- Each machine has three hand-turned setting screws; this part holds and guides the top of each. 120 a year.
- Datum: the flat seat it stands on, with four M6 threads on a 58 circle round a hole of 32 or 40.
- The screw has a 16.98 journal. A washer on its shoulder ends level with the seat, and its lock nuts begin 55 above.
- A thrust bearing 17 x 30 x 9 goes at each end of that length.
- The screw pushes up with up to 1,500 N, or pulls down with that and a carriage's weight.
- An M6 thumb screw must be able to lock the journal. Oil from an M6 nipple must reach the journal and run on down the screw.
- At two of the three places a sheet roof lies 23 to 25 above the seat, with a 48 hole. Nipple and thumb screw must be reached from above that sheet.
- Coolant mist and splashes occur.

The screw needs a radial bearing and thrust support both ways, within 55 mm of height. Turned in CuSn12, the boss is itself the plain bearing, so no bush is pressed in. The outside is nickel plated.

Each end has a 30 mm seat, 9 deep, for a thrust bearing. Between them the 17.05 bore guides the journal over 37 mm, with 0.07 play.

The body is 44 in diameter. It passes the 48 hole with 2 mm all round, leaves 7 mm of wall round the bearings, and stands 2 mm clear of the M6 screw heads. The flange is 70 x 10. An upward push of 1,500 N puts 375 N on each of its four screws.

The ports for nipple and thumb screw lie opposite each other at 38. That is above the sheet at 25 and below the upper bearing's seat at 46, so both open straight onto the journal. Small flats give each a square face.

The part in build123d (millimetres):

```python
"""Screw boss. Bronze bearing of a setting screw, with a thrust bearing 51103 in each end.

A thumb screw at -y locks the journal. Oil from the nipple at +y runs on down the screw to its nut."""

import math
from build123d import *

RUN = 0.05
GREASE_D = 5
BOSS_H = 55
BOSS_FLANGE = 10
BOSS_PCD = 58
BOSS_BEARING = (17, 30, 9)
BOSS_SPOT_Y = 21
BOSS_PORTS_Z = 38
G18, G14, G38, G12 = 9.73, 13.16, 16.66, 20.96
PITCH = {4: 0.7, 5: 0.8, 6: 1, 8: 1.25, 10: 1.5, 12: 1.75, 16: 2, 20: 2.5, G18: 0.907, G14: 1.337, G38: 1.337, G12: 1.814}
CLEAR = {4: 4.5, 5: 5.5, 6: 6.6, 8: 9, 10: 11, 12: 13.5, 16: 17.5}
ADD, CUT = Mode.ADD, Mode.SUBTRACT
RIGHT = (1, 0, 0)
REAR = (0, 1, 0)
UP = (0, 0, 1)
CENTRE = [(0, 0)]


def ends(span):
    return sorted(span) if isinstance(span, (tuple, list)) else (-span / 2, span / 2)


def ring(d, count, start=45, centre=(0, 0)):
    turns = [math.radians(start + 360 * i / count) for i in range(count)]
    return [(centre[0] + d / 2 * math.cos(t), centre[1] + d / 2 * math.sin(t)) for t in turns]


def across(axis, level):
    """The plane across an axis at that level, and the way of the axis."""
    return {"x": (Plane.YZ.offset(level), RIGHT), "y": (Plane.XZ.offset(-level), REAR), "z": (Plane.XY.offset(level), UP)}[axis]


def outline(corners):
    """A sketch through corners (u, v) or (u, v, radius)."""
    with BuildSketch(mode=Mode.PRIVATE) as sketch:
        with BuildLine():
            Polyline([c[:2] for c in corners], close=True)
        make_face()
        for u, v, radius in (c for c in corners if len(c) == 3 and c[2]):
            fillet(sketch.vertices().sort_by_distance((u, v, 0))[0], radius)
    return sketch.sketch


def pull(sketch, axis, span, mode=ADD):
    low, high = ends(span)
    plane, way = across(axis, low)
    add(extrude(plane * sketch, high - low, dir=way, mode=Mode.PRIVATE), mode=mode)


def rounds(axis, d, span, at=CENTRE, mode=ADD):
    with BuildSketch(mode=Mode.PRIVATE) as sketch, Locations(*at):
        Circle(d / 2)
    pull(sketch.sketch, axis, span, mode)


def holes(axis, d, span, at=CENTRE):
    rounds(axis, d, span, at, CUT)


def tapped(axis, m, face, depth, at=CENTRE):
    """Blind threads from a face; a negative depth runs against the axis. The drill goes three pitches further."""
    holes(axis, m, (face, face + depth), at)
    holes(axis, round(m - PITCH[m], 1), (face, face + depth + math.copysign(3 * PITCH[m], depth)), at)


def turned(corners, mode=ADD):
    """Revolves corners (diameter, z) or (diameter, z, radius) about z."""
    revolve(Plane.XZ * outline([(d / 2, *rest) for d, *rest in corners]), Axis.Z, mode=mode)


def flank(start, steps, edge, side):
    """The corners of steps (diameter, up to z) outside (1) or inside (-1); edges are chamfered by edge, or by a step's third number."""
    free = -side * math.inf
    sizes, corners = [free] + [s[0] for s in steps] + [free], []
    for (d, to, *own), before, after in zip(steps, sizes, sizes[2:]):
        first, last = (max(0, min(own[0] if own else edge, side * (d - other) / 2)) for other in (before, after))
        corners += [(d - 2 * side * first, start), (d, start + first), (d, to - last), (d - 2 * side * last, to)]
        start = to
    return list(dict.fromkeys((round(d, 6), round(z, 6)) for d, z in corners))


def stepped(start, steps, bore=0, edge=0):
    """A shaft or bush along z from start, through steps (diameter, up to z); its bore is one diameter, or steps too."""
    inside = bore if isinstance(bore, list) else [(bore, steps[-1][1])]
    turned(flank(start, steps, edge, 1) + flank(start, inside, edge if bore else 0, -1)[::-1])


journal, seat, width = BOSS_BEARING
with BuildPart() as part:
    stepped(0, [(70, BOSS_FLANGE), (44, BOSS_H, 3)], [(seat, width), (journal + RUN, BOSS_H - width), (seat, BOSS_H)], 0.5)
    holes("z", CLEAR[6], (0, BOSS_FLANGE), ring(BOSS_PCD, 4))
    ports = [(0, BOSS_PORTS_Z)]
    holes("y", 6, (-BOSS_H, 0), ports)
    holes("y", GREASE_D, (0, BOSS_H), ports)
    for side in (-1, 1):
        holes("y", 10, (side * BOSS_SPOT_Y, side * BOSS_H), ports)
    tapped("y", 6, BOSS_SPOT_Y, -8, ports)

result = part.part
```
